Two of these end the travel of a slewing arm, one at each side. A tab on the turning flange runs against a bought rubber ring, and your part holds that ring up and passes the push into the deck.

Heights are from the deck's top. The tab occupies 39.5 to 51 mm. The rubber ring is 30 mm outside, 16 inside and 20 high, and a washer 24 mm across will lie on it. The deck is 10 mm thick, with an M8 thread on the post's axis, 158 mm from the slew axis. Gear teeth come within 20 mm of the post's axis, up to 39.5 mm high, and a cover lies at 72.

The drive can stall against the stop with 200 N m, which is 1.3 kN here. The rubber takes the shock of arrival. Volume: 80 a year.

The rubber has to meet the whole tab, so its seat lies at 37.5 mm: the ring then covers 37.5 to 57.5 mm, with the tab inside that band. A 16 mm neck, as high as the ring, centres it and carries the washer, so the screw clamps steel and does not crush the rubber.

Below the seat the post is 25 mm thick, which clears the gear by 7.5 mm. A 9 mm bore lets one M8 screw run from the washer down into the deck.

The push acts about 45 mm up and bends the foot with 57 N m. On a 25 mm section with its bore, that is 38 MPa, so S235 serves. The wide foot also gives the screw a 12.5 mm lever against tipping. All faces are round about one axis, so it is turned and drilled from bar.

The model, in build123d:

```python
"""Stop post."""

from math import atan2, cos, degrees, dist, radians, sin, tan
from build123d import *

CLEAR = {3: 3.4, 4: 4.5, 5: 5.5, 6: 6.6, 8: 9.0, 10: 11.0, 12: 13.5}  # ISO 273 medium
LEAD_IN = 0.5
DECK_Z = 760
DECK_T = 10
DECK_TOP = DECK_Z + DECK_T
SEAT_CUT = 0.5
RING_SEAT = DECK_TOP - SEAT_CUT
RACE_H = 35
RACE_STEP = 5
RING_TOP = RING_SEAT + RACE_STEP + RACE_H
STOP_D = 25
BUFFER_H = 20
STOP_SEAT_D = 16
STOP_SEAT_Z = RING_TOP - 2 - DECK_TOP


def polar(r, angle, origin=(0, 0)):
    return (origin[0] + r * cos(radians(angle)), origin[1] + r * sin(radians(angle)))


def heading(a, b):
    return degrees(atan2(b[1] - a[1], b[0] - a[0]))


def turn_at(a, b, c):
    """Degrees that the way a, b, c turns to the left at b."""
    return (heading(b, c) - heading(a, b) + 180) % 360 - 180


def banded(runs):
    """A face bounded by straight runs, with a tangent arc from each to the next."""
    with BuildSketch() as sketch:
        with BuildLine():
            for (start, end), (following, _) in zip(runs, runs[1:] + runs[:1]):
                Line(start, end)
                if dist(end, following) > 1e-6:
                    TangentArc(end, following, tangent=Vector(end) - Vector(start))
        make_face()
    return sketch.sketch


def rounded(corners):
    """A polygon of corners (x, y) or (x, y, radius)."""
    ring = list(zip(corners[-1:] + corners[:-1], corners, corners[1:] + corners[:1]))
    back = [b[2] * tan(radians(abs(turn_at(a, b, c))) / 2) if len(b) > 2 else 0 for a, b, c in ring]
    return banded([(polar(t, heading(b, c), b), polar(u, heading(c, b), c)) for (_, b, c), t, u in zip(ring, back, back[1:] + back[:1])])


def half_section(corners):
    """Corners (r, z), to be revolved about z."""
    return Plane.XZ * rounded(corners)


r, top = CLEAR[8] / 2, STOP_SEAT_Z + BUFFER_H
with BuildPart() as part:
    revolve(half_section([(r, 0), (STOP_D / 2, 0), (STOP_D / 2, STOP_SEAT_Z), (STOP_SEAT_D / 2, STOP_SEAT_Z), (STOP_SEAT_D / 2, top - LEAD_IN), (STOP_SEAT_D / 2 - LEAD_IN, top), (r, top)]), Axis.Z)

result = part.part
```
